Solder spools hang on a level bar, 10 mm across and 64 mm long, that stands out from a vertical plate on a moving soldering head. One of these parts goes on each end of the bar, concentric with it, where there is an M4 thread: the outer one must stop the spool from walking off, and the inner one must keep it from rubbing on the plate. A spool weighs about 0.5 kg, is 40 mm wide and has a 20 mm hole, and users must be able to change it without tools. With two bars in each machine, that comes to 1,200 pieces a year.

The diameter has to do two opposite things. It must stand above the bar to stop a hanging spool, yet pass through the spool's 20 mm hole when someone wants to change it. At 16 mm it rises 3 mm above the bar, so the spool stays on until it is lifted by that much, and then it slides off over the washer with 4 mm to spare. An M4 screw's own head, 7 mm across, would be smaller than the bar and hold nothing.

The same washer serves at the plate, where its 4 mm thickness keeps the spool's flange clear. The load is a few newtons, so strength doesn't decide anything.

I take 16 mm bright bar in 6061-T6, drill it 4.5 mm for the screw and part it off. Both edges have a 0.5 mm chamfer, so the spool's hole doesn't catch on them.

The part in CadQuery (millimetres):

```python
"""Spool washer."""

import cadquery as cq

CLEARANCE = {2: 2.4, 2.5: 2.9, 3: 3.4, 4: 4.5, 5: 5.5, 6: 6.6}
LEAD_IN = 0.5
SPOOL_WASHER = (16, 4)

diameter, thickness = SPOOL_WASHER

result = (
    cq.Workplane("XY")
    .circle(diameter / 2)
    .extrude(thickness)
    .edges("%CIRCLE")
    .chamfer(LEAD_IN)
    .faces(">Z")
    .workplane(origin=(0, 0, thickness))
    .hole(CLEARANCE[4])
)
```
